A robot's turret turns on a cast base. Cables climb through the middle of its greased gear drive, and this part keeps the two apart. Heights are from the top face of the base's deck.

- Base: bore 60 H7 from 5 to 28 mm below the deck, under a recess 74 mm across and 5 mm deep.
- A reducer seats on the deck round the recess and must not bear on this part.
- Reducer and gear leave a 66 mm bore up to 146 mm above the deck. The gear turns at up to 750 rpm.
- A shaft seal 60 x 80 x 8 in the turret runs on this part, with its lip 152 mm up, at 21 rpm. The turret is lowered over the part with the seal in place.
- The turret's own bore is 62 mm, from 158 to 177 mm up.
- Fifteen lines need a 52 mm way and twist half a turn each way.
- 300 a year.

The seal sets the outside at 60 mm and the cables set the bore at 52, which leaves a 4 mm wall and 3 mm of air to the spinning gear. I turn the tube from C45, because the lip needs a hard, smooth track: that stretch is induction hardened and plunge ground.

The lowest 18 mm are 0.08 over size and press into the base. A 73 mm collar lands on the floor of the recess and fixes the height. It is 4.5 mm thick in a 5 mm recess, so the reducer still seats on the deck alone.

The tube is 190 mm long and ends 167 mm above the deck, inside the turret's bore and past the seal. Its top tapers at 20 degrees from 60 to 56 mm, so that the lip slides on without folding when the turret comes down. Both mouths of the bore are chamfered 0.8 mm for the cables.

The part in FreeCAD (millimetres):

```python
"""Cable tube. z = 0 is its lower end, 23 mm below the top face of the deck."""

import math
import FreeCAD as App
import Part
from FreeCAD import Vector

RELIEF = 0.5  # keeps a second face clear, so that a joint seats on one face only
WIDE_PRESS = 0.08

TUBE_COLLAR_SEAT = (74, 5)  # diameter, depth
TUBE_SEAT = 60  # diameter
TUBE_COLLAR_LOW = 18
TUBE_COLLAR_TOP = TUBE_COLLAR_LOW + TUBE_COLLAR_SEAT[1] - RELIEF  # the J1 carrier seats on the deck alone

length = 190
edge = 0.8
press = (TUBE_SEAT + WIDE_PRESS) / 2
collar = (TUBE_COLLAR_SEAT[0] - 1) / 2
track = TUBE_SEAT / 2  # the seal's track is hardened and plunge ground
bore = 52 / 2
lead = 56 / 2  # a 20 degree cone at its top, for a seal's lip
lead_length = (track - lead) / math.tan(math.radians(20))

points = [
    (press - edge, 0),
    (press, edge),
    (press, TUBE_COLLAR_LOW),
    (collar - edge, TUBE_COLLAR_LOW),
    (collar, TUBE_COLLAR_LOW + edge),
    (collar, TUBE_COLLAR_TOP - edge),
    (collar - edge, TUBE_COLLAR_TOP),
    (track, TUBE_COLLAR_TOP),
    (track, length - lead_length),
    (lead, length),
    (bore + edge, length),
    (bore, length - edge),
    (bore, edge),
    (bore + edge, 0),
]
outline = Part.makePolygon([Vector(r, 0, z) for r, z in points + points[:1]])

result = Part.Face(outline).revolve(Vector(0, 0, 0), Vector(0, 0, 1), 360)
Part.show(result)
```
